Every below-knee wearer needs a socket shaped to a scan of the limb in its liner, 500 a year and no two alike, which carries 186 N m and 1500 N, stands sweat and leaves the knee free to bend. Heights are from its lower face: a 64 mm metal dish rests at 25 mm, and its four 10.5 mm feet, on a 36 mm square turned by 7° clockwise from above, pass down through a shim, 0.5 mm thick as drawn and picked from 0.1 to 1 mm to suit the end's true height, to a plate with a 32 mm round recess, squeezing the socket's end by 0.25 mm before they touch. Under the dish hangs a lock, 25 mm front to back, 39 across and 20 high, its front 17 mm ahead of the axis and its inner side 22 mm from it, lowered in from above with a shaft standing 22 mm out of its inner side, 7.3 mm ahead of the axis; the shaft's 14 mm button comes through the inner wall at 16 mm, and a liner pin's tip reaches down the axis through the lock, to 2.5 mm. A 36 × 50 mm adhesive pad for a battery sits behind, 54.5 mm from the axis at 126 mm, leaning back by 2.5°.

No two are alike, so a mould or a cast would serve only once. I print each socket in PA12 from its scan and lacquer it, to close the pores against sweat. The wall is 5 mm: on a mean radius of 36 mm, 186 N m gives about 9 MPa, and the weight adds 1.

The end is a solid block 25 mm high, because it is squeezed between dish and plate. Holes of 11 mm let the feet through, and a round pilot centres the plate. The lock's pocket is 12 mm longer toward the outer side, so the lock goes down with its shaft clear of the wall and then slides toward the button's hole.

Under the pin the floor stays closed. Sweat collects in a 9 mm sump under the pin and leaves by a 4 mm gutter through the outer wall, away from the ankle below.

The brim dips behind for the knee, and both its edges are rounded to 2.4 mm, for the skin. A flat on the back takes the battery's pad.

The part in CadQuery (millimetres):

```python
"""Socket. Its end is a solid block, which four screws, up through the plate into the dish's feet, clamp between the dish and the plate. Sweat leaves it sideways, outboard of the ankle.

Its lower face, from which the brief measures heights, lies at z = 297 here; the pilot stands 3 below it. The front is -x and the outer side +y.
"""

import math
import cadquery as cq

FRONT = (-1, 0, 0)
OUTER = (0, 1, 0)

SOCKET_TURN = 7
PACK_X, PACK_Z, PACK_TILT = 55, 365, 2.5
DOME_FOOT = 15
UPPER_DOME_Z = 301
PLATE_T = 10.5
FOUR_HOLE = 36
PLATE_RECESS_D = 32
SHIM_T = 0.5
SOCKET_Z = UPPER_DOME_Z - DOME_FOOT + PLATE_T + SHIM_T
SOCKET_WALL = 5  # here sintered nylon, which stance stresses to about 10 MPa of its 42 across the layers
STRAP_ROWS = [(431, -60, 54, 51, 2.2), (451, -61, 55, 52, 2.2)]
SOCKET_ROWS = [(SOCKET_Z, -38, 38, 38, 2.2), (312, -38, 38, 38, 2.2), (333, -39, 39, 38, 2.2), (354, -44, 44, 42, 2.2), (380, -54, 49, 47, 2.2),
               (412, -59, 53, 50, 2.2), *STRAP_ROWS, (475, -64, 56, 54, 2.2), (498, -66, 62, 56, 2.2), (513, -71, 74, 57, 2.2),
               (526, -75, 82, 58, 2.2), (550, -72, 86, 58, 2.2), (575, -66, 90, 58, 2.2)]
BRIM = [(-85, 512), (-74, 525), (-64, 540), (-54, 551), (-35, 565), (-15, 570), (7, 566), (22, 555), (35, 533), (46, 509), (56, 493), (70, 487), (100, 487)]
BRIM_R = 2.4  # on both edges, so that the brim is fully round
LOCK_Z = SOCKET_Z + SOCKET_WALL
LOCK_H = 20
LOCK_PLAY = 0.5
LOCK_FRONT, LOCK_BACK, LOCK_FACE, LOCK_END = -17, 8, -22, 17  # x, x, y, y
LOCK_SHIFT = 12  # it is lowered into the socket this far aside, and slid toward the button's hole
DISH_D = 64
DISH_SEAT = 13
FOOT_HOLE = 11
BOND = 0.2
SUMP_D, SUMP_Z, GUTTER_W = 9, SOCKET_Z + 1.8, 4
AXLE_X = -7.3
AXLE_Z = 313
AXLE_D = 5
BUTTON_D = 14
BUTTON_TO = 48
PACK_WALL = 2
PACK_STUDS = (25, 90)
HOLDER_PAD = (36, 50, 1)
PACK_ON_SOCKET = cq.Location((PACK_X, 0, PACK_Z), (0, PACK_TILT, 0))


def past_line(line, z):
    """All that lies between a line in the side view and the height z."""
    return cq.Workplane("XZ").spline(line).lineTo(line[-1][0], z).lineTo(line[0][0], z).close().extrude(90, both=True)


def section(z, front, back, half, n):
    """The outline at height z, from front to back and half wide to either side. n: 2 an ellipse, 3 full, 6 nearly square."""
    x, reach, edges = (front + back) / 2, (back - front) / 2, []
    turns = [k * math.pi / 400 for k in range(401)]
    rise = [abs(math.sin(t)) ** (2 / n) if 0 < k < 400 else 0 for k, t in enumerate(turns)]
    for wide in (half, -half):
        fine = [cq.Vector(x + reach * math.copysign(abs(math.cos(t)) ** (2 / n), math.cos(t)), wide * r, z) for t, r in zip(turns, rise)]
        run = [0]
        for a, b in zip(fine, fine[1:]):
            run.append(run[-1] + (b - a).Length)
        points = [fine[0]]
        for k in range(1, 12):
            s = run[-1] * k / 12
            i = sum(length <= s for length in run) - 1
            points.append(fine[i] + (fine[i + 1] - fine[i]) * ((s - run[i]) / (run[i + 1] - run[i])))
        points.append(fine[-1])
        ways = [cq.Vector(0, math.copysign(run[-1] / 12, way * wide), 0) for way in (1, -1)]
        edges.append(cq.Edge.makeSpline(points, tangents=ways, parameters=list(range(13)), scale=False))
    return cq.Wire.assembleEdges(edges)


def rounded(row, depth):
    """Rows that close the lower end flat, with an edge of radius depth."""
    z, front, back, half, n = row
    out = []
    for f in (0.12, 0.2, 0.3, 0.4, 0.5, 0.6, 0.7, 0.8, 0.87, 0.93, 0.97, 0.99, 1):
        edge = depth * (1 - f)
        out.append((z + depth * (1 - math.sqrt(1 - f * f)), front + edge, back - edge, half - edge, n))
    return out


def even(rows):
    """Rows at even steps, on curves that pass through the given ones and never overshoot them: a loft through uneven sections bulges."""
    steps = [math.hypot(b[0] - a[0], max(abs(v - u) for u, v in zip(a[1:4], b[1:4]))) for a, b in zip(rows, rows[1:])]
    rates = [[(v - u) / h for u, v in zip(a, b)] for a, b, h in zip(rows, rows[1:], steps)]
    slopes = [rates[0], *([2 * p * q / (p + q) if p * q > 0 else 0 for p, q in zip(a, b)] for a, b in zip(rates, rates[1:])), rates[-1]]
    out, count = [], min(max(round(sum(steps) / 15), 20), 40)
    for i in range(count):
        s, k = i * sum(steps) / (count - 1), 0
        while k < len(steps) - 1 and s > steps[k]:
            s, k = s - steps[k], k + 1
        t, h = s / steps[k], steps[k]
        out.append([(1 + 2 * t) * (1 - t) ** 2 * a + t * (1 - t) ** 2 * h * p + t * t * (3 - 2 * t) * b + t * t * (t - 1) * h * q
                    for a, b, p, q in zip(rows[k], rows[k + 1], slopes[k], slopes[k + 1])])
    return out


def upright(rows, wall=0, edge=6):
    """A body that stands along z, from rows of height, front, back, half width and fullness. With wall: the room inside, which runs past the open top."""
    if wall:
        near = [(rows[max(k - 1, 0)], rows[min(k + 1, len(rows) - 1)]) for k in range(len(rows))]
        rows = [(r[0], *(r[i] + way * wall * math.hypot(1, (b[i] - a[i]) / (b[0] - a[0])) for i, way in ((1, 1), (2, -1), (3, -1))), r[4])
                for r, (a, b) in zip(rows, near)]
        rows = [(rows[0][0] + wall, *rows[0][1:]), *rows[1:-1], (rows[-1][0] + 1, *rows[-1][1:])]
    rows = even(rounded(rows[0], max(edge - wall, 1)) + rows[1:])
    return cq.Workplane(obj=cq.Solid.makeLoft([section(*r) for r in rows]))


def holder_land():
    """The flat on the socket's back that the battery's holder is stuck to."""
    width, length, thickness = HOLDER_PAD
    pad = cq.Plane((-PACK_WALL - thickness, 0, sum(PACK_STUDS) / 2), OUTER, FRONT)
    outline = cq.Sketch().rect(width + 2, length + 2).vertices().fillet(3)
    return cq.Workplane(cq.Plane(PACK_ON_SOCKET * pad.location)).placeSketch(outline).extrude(12, taper=-20)


def lock_pocket(play, shift, z, height):
    return (
        cq.Workplane(origin=(LOCK_FRONT - play, LOCK_FACE - play, z))
        .rect(LOCK_BACK - LOCK_FRONT + 2 * play, LOCK_END - LOCK_FACE + 2 * play + shift, centered=False)
        .extrude(height)
        .edges("|Z")
        .fillet(1 + play)
    )


block = cq.Workplane(origin=(0, 0, SOCKET_Z)).box(2 * DISH_D, 2 * DISH_D, SOCKET_WALL + LOCK_H + DISH_SEAT, centered=(True, True, False))
block = block.cut(cq.Workplane(origin=(0, 0, LOCK_Z + LOCK_H)).circle(DISH_D / 2 + BOND).extrude(DISH_SEAT))
# the lock's axle goes down this gap
block = block.cut(cq.Workplane(origin=(AXLE_X, -DISH_D / 2, AXLE_Z)).rect(AXLE_D + 2, DISH_D / 2).extrude(DISH_D))

socket = upright(SOCKET_ROWS).union(holder_land())
socket = socket.cut(upright(SOCKET_ROWS, SOCKET_WALL).cut(block))
socket = socket.cut(past_line(BRIM, 600))
socket = (
    socket.faces()
    .filter(lambda face: face.BoundingBox().zmin > BRIM[-1][1] - SOCKET_WALL)
    .edges()
    .filter(lambda edge: edge.Length() > 4 * SOCKET_WALL)
    .fillet(BRIM_R)
)

# pilot for the plate
pilot = cq.Workplane(origin=(0, 0, SOCKET_Z - 3)).circle(PLATE_RECESS_D / 2 - 0.2).extrude(4).edges("<Z").chamfer(0.6)
socket = socket.union(pilot)

socket = socket.cut(lock_pocket(LOCK_PLAY, LOCK_SHIFT, LOCK_Z - LOCK_PLAY, LOCK_PLAY + LOCK_H + DISH_SEAT + 1))

# a sump round the pin's tip, and a gutter from it through the outer wall
sump = cq.Workplane(origin=(0, 0, SUMP_Z)).circle(SUMP_D / 2).extrude(GUTTER_W)
gutter = cq.Workplane(origin=(0, 0, SUMP_Z)).box(GUTTER_W, DISH_D, GUTTER_W, centered=(True, False, False))
socket = socket.cut(sump.union(gutter))

feet = (
    cq.Workplane(origin=(0, 0, SOCKET_Z - 1))
    .polarArray(FOUR_HOLE / math.sqrt(2), 45 - SOCKET_TURN, 360, 4)
    .circle(FOOT_HOLE / 2)
    .extrude(LOCK_Z + LOCK_H - SOCKET_Z + 1)
)
socket = socket.cut(feet)

button = cq.Workplane("XZ", origin=(AXLE_X, LOCK_FACE, AXLE_Z)).circle((BUTTON_D + 0.8) / 2).extrude(BUTTON_TO + LOCK_FACE + 1)
socket = socket.cut(button)

result = socket
```
